The front and rear halves of a robot's thin plastic torso meet at an upright seam. Inside the front half, on the right, something must take the screw that draws the rear half up. Coordinates: x right from the centre plane, y ahead of the seam plane, z above the floor, in mm.

- Screw: 3.5 mm tapping screw along y, at x = 141, z = 868, coming from behind and reaching y = 10.
- The rear half has a matching block, which ends at y = 0. The two blocks meet there and set the seam's gap of 2: the front shell's edge stands at y = 1, the rear one's at y = -1.
- Front shell: formed sheet 3 thick, doubly curved; at the seam its inside is about 155 from the centre plane. No hole may show outside.
- Load: a 100 N pull on the rear half may fall on this screw alone.
- Disinfectant mist outside; 120 a year.

With no hole allowed in the shell, the block is bonded to its inside, so it must follow a double curve closely. Printing in nylon powder gives that surface straight from the shell's shape, with no mould and no hand fitting.

The block is 20 mm high and runs 44 mm forward from the seam. The shell begins 1 mm ahead of the block's rear face, which leaves roughly 43 × 20 = 860 mm² of bond, so 100 N makes only 0.12 MPa of shear. The length also keeps the screw from peeling the block off the thin sheet.

Its rear face is flat at y = 0, where it meets the other block and stops the screw from closing the seam too far. The pilot hole is 2.8 mm for a 3.5 mm tapping screw in nylon. It is 16 mm deep, 6 mm more than the screw reaches, so chips have somewhere to go. The inner side stands 7 mm from the screw's axis, which leaves enough wall not to split.

CAD program (build123d, mm):

```python
"""Front right boss."""

import math
from functools import cache
from build123d import *

WALL = 3
PILOT = {2.9: 2.3, 3.5: 2.8}  # holes for tapping screws in plastics
LOWER = [(266, 220), (260, 350), (233, 565), (188.5, 672)]
LOWER_TOP = LOWER[3][1]
FOOT_LEAN, LEAN = (math.degrees(math.atan2(r0 - r1, z1 - z0)) for (r0, z0), (r1, z1) in (LOWER[0:2], LOWER[1:3]))
WAIST_GAP = 2.8
SKIRT_Z, SKIRT_R, SKIRT_TOP = LOWER_TOP + WAIST_GAP, 187.5, 690
SKIRT_TOP_R = SKIRT_R - (SKIRT_TOP - SKIRT_Z) * math.tan(math.radians(LEAN))
TORSO = [(SKIRT_TOP, SKIRT_TOP_R, SKIRT_TOP_R, 2), (725, 180, 175, 2.1), (770, 173, 162, 2.42), (825, 164, 146, 2.9), (880, 156, 132, 3.3), (925, 148, 121, 3.6),
         (960, 141, 113, 3.8), (985, 133, 107, 3.8), (1003, 122, 100, 3.5), (1015, 106, 90, 3), (1021.5, 85, 77, 2.4), (1024, 62, 62, 2)]
BOSS_X = 141
BOSS_Z = 868
SCREW_WAY = 9
HUNG = (Align.CENTER, Align.CENTER, Align.MAX)


def polar(r, angle):
    return r * math.cos(math.radians(angle)), r * math.sin(math.radians(angle))


def holes(plane, spots, d, depth):
    """Holes that go down from a plane."""
    with Locations(plane), Locations(*spots):
        Cylinder(d / 2, depth, align=HUNG, mode=Mode.SUBTRACT)


def front(y, way=1):
    """A plane that faces along y, with z up."""
    return Plane((0, y, 0), (-way, 0, 0), (0, way, 0))


def radius_at(line, z):
    """The radius of a cone through two corners (radius, height), at a height."""
    (r0, z0), (r1, z1) = line
    return r0 + (r1 - r0) * (z - z0) / (z1 - z0)


def oval(half, low, high, n_low, n_high, count=40):
    """Points round a section that is half wide and runs from low to high; n is 2 for an ellipse and more for a fuller one."""
    points = []
    for k in range(count):
        c, s = polar(1, 360 * k / count)
        n, reach = (n_high, high) if s > 0 else (n_low, -low)
        r = (abs(c) ** n + abs(s) ** n) ** (-1 / n)
        points.append((half * r * c, reach * r * s))
    return points


def ring(points):
    return Wire([Edge.make_spline(points, periodic=True, parameters=list(range(len(points) + 1)))])


def skin(grid, inset):
    """A smooth solid through rows of points round z, set in by a wall."""
    rings = []
    for i, row in enumerate(grid):
        before, after = grid[max(i - 1, 0)], grid[min(i + 1, len(grid) - 1)]
        points = [p - (row[(j + 1) % len(row)] - row[j - 1]).cross(after[j] - before[j]).normalized() * inset for j, p in enumerate(row)]
        if i in (0, len(grid) - 1):
            points = [Vector(p.X, p.Y, row[0].Z - (inset if i else 0)) for p in points]
        rings.append(ring(points))
    return Solid.make_loft(rings)


SKIRT_CONE = ((SKIRT_R, SKIRT_Z), (SKIRT_TOP_R, SKIRT_TOP))


@cache
def torso_body(inset=0, z=SKIRT_Z):
    dome = skin([[Vector(x, y, h) for x, y in oval(half, -half, ahead, 2, n)] for h, half, ahead, n in TORSO], inset)
    r = radius_at(SKIRT_CONE, z) - inset
    skirt = Solid.make_loft([ring([Vector(x, y, z) for x, y in oval(r, -r, r, 2, 2)]), dome.faces().filter_by(GeomType.PLANE).sort_by(Axis.Z)[0].outer_wire()])
    with BuildPart() as body:
        add(dome)
        add(skirt)
    return body.part


x = 1
way = 1

with BuildPart() as boss:
    with BuildSketch(front(0, way)):
        with Locations((-way * x * (BOSS_X + 12), BOSS_Z)):
            RectangleRounded(38, 20, 5)
    extrude(amount=44 if way > 0 else 90)
    add(torso_body(WALL, SKIRT_Z - 10), mode=Mode.INTERSECT)
    spot = [(way * x * BOSS_X, BOSS_Z)]
    holes(front(0, -way), spot, PILOT[3.5] if way > 0 else 3.9, 16)
    if way < 0:
        holes(front(-6), spot, SCREW_WAY, 90)

result = boss.part
```
